The top of our drone has a pattern of eleven oval holes, each 1.7 x 2.6 mm with the long side fore and aft. Six must be filled with red points that can be felt; the other five stay open.

From the middle hole, in mm sideways and fore-aft, fill (0, ±5.4) and (±3.1, ±2.7). Leave (0, 0) and (±3.1, ±8.1) open.

The roof is 1.7 mm thick here and gently curved. Under it, trim tabs come through 5.4 mm either side of the centreline, and the button's boss begins 9.5 mm ahead of the middle hole. The only load is a fingertip pushing down. Assembly is by hand, 200,000 sets a year.

Six loose points of 1.6 x 2.5 mm would be slow to place by hand and easy to push through. One ABS moulding carries all six on a plate that lies under the roof, so the worker places one piece and glues it.

Outline and studs look the same turned end for end, but the roof falls about 1.1 mm toward the tail over the plate's length, so a plate put in back to front does not seat and leaves studs sunk in their holes. So a raised pip, 1 mm across and 0.3 mm high, marks the front on the underside, below the foremost stud; it goes toward the button's boss.

The plate is an oval of 10.4 x 15.2 mm. That clears the tabs and the button's boss, and stops short of the four outer open holes. A matching hole in its middle keeps the fifth open.

It is 1.0 mm thick, and its upper face follows the roof's underside, so the glue line is even. At their feet the studs have 0.05 mm of room all round for lacquer and glue. They rise through the 1.7 mm roof and end 0.15 mm proud, enough to feel. Plate and studs draw straight up, so a plain two-part mould makes it. Upright sides, 1.85 mm tall, would drag in it, so the studs have 0.5° of draft, which takes 0.016 mm a side off their tips.

CAD program (CadQuery, mm):

```python
"""Stud plate. It lies under the roof; its six studs show in the roof's holes.
The middle hole is at x = y = 0 and the nose points to -y; z = 0 is the ground that the drone stands on."""

import math
import cadquery as cq

SEAM = 19  # height at which the shells meet
DRAFT = 1  # of the hull's sides, in degrees; the plate's edge and pip are drawn without
LEAN = math.tan(math.radians(DRAFT))
# the hull's upper sections: place along the hull, half width, height of the top, fullness
HULL = [(-42, 17, 37.8, 1.65), (-31, 21.7, 37.8, 1.62), (-20, 25.8, 37.7, 1.6),
        (-9, 28.2, 37.3, 1.62), (3, 29, 36.6, 1.62), (15, 28.6, 35.1, 1.6),
        (24, 26.8, 33, 1.6), (31.5, 23.4, 29.9, 1.65), (37, 17.6, 26.4, 1.8),
        (40.8, 10.3, 23.2, 1.9), (42.5, 3.5, 20.6, 2)]
PANEL_T = 1.7  # the roof's thickness over the plate
DOT, DOT_X, DOT_Y = (0.85, 1.3), 3.1, 2.7
STUD_DOTS = [(0, 2 * DOT_Y), (0, -2 * DOT_Y), *[(x * DOT_X, y * DOT_Y) for x in (-1, 1) for y in (-1, 1)]]
STUD_PLATE = (5.2, 7.6)
STUD_DRAFT, STUD_FOOT = 0.5, 34.9  # in degrees; the mean height of the studs' feet, from which they narrow
PIP_D, PIP_H = 1, 0.3  # the mark on the underside that shows the front
GLUE = 0.1


def arch(x, half, rise, fullness):
    """A section across X: a superellipse that stands on the seam and leaves it with draft."""
    points = []
    for k in range(13):
        c, s = math.cos(math.pi * k / 12), math.sin(math.pi * k / 12)
        r = (abs(c) ** fullness + abs(s) ** fullness) ** (-1 / fullness)
        points.append(cq.Vector(x, (half - 2 * LEAN * rise * r * s) * r * c, SEAM + rise * r * s))
    lean, step = 0.04 + max(2 - fullness, 0) / 3, (points[1] - points[0]).Length
    ways = [cq.Vector(0, -lean * rise, way * rise).normalized() * step for way in (1, -1)]
    curve = cq.Edge.makeSpline(points, tangents=ways, parameters=list(range(13)), scale=False)
    return cq.Wire.assembleEdges([curve, cq.Edge.makeLine(points[-1], points[0])])


hull = cq.Workplane(obj=cq.Solid.makeLoft([arch(x, half, top - SEAM, fullness) for x, half, top, fullness in HULL]))
hull = hull.rotate((0, 0, 0), (0, 0, 1), 90)


def crown(lift):
    """The hull's top, lifted or sunk: what the plate and its studs are trimmed to."""
    return hull.translate((0, 0, lift))


def dot(x, y, grow=0.0):
    """A bar on this place, larger than the roof's hole by grow at STUD_FOOT, with draft."""
    low, high = (grow + (STUD_FOOT - z) * math.tan(math.radians(STUD_DRAFT)) for z in (31, 40))
    return (
        cq.Workplane("XY", origin=(x, y, 31))
        .ellipse(DOT[0] + low, DOT[1] + low)
        .workplane(offset=9)
        .ellipse(DOT[0] + high, DOT[1] + high)
        .loft(ruled=True)
    )


part = (
    cq.Workplane("XY", origin=(0, 0, 30))
    .ellipse(*STUD_PLATE)
    .ellipse(*DOT)
    .extrude(9)
    .intersect(crown(-PANEL_T))
)
for x, y in STUD_DOTS:
    part = part.union(dot(x, y, -GLUE / 2).intersect(crown(0.15)))
part = part.cut(crown(-PANEL_T - 1))

# the pip, below the foremost stud
pip = (
    cq.Workplane("XY", origin=(0, -2 * DOT_Y, 31))
    .circle(PIP_D / 2)
    .extrude(4)
    .cut(crown(-PANEL_T - 1 - PIP_H))
)

result = part.union(pip)
```
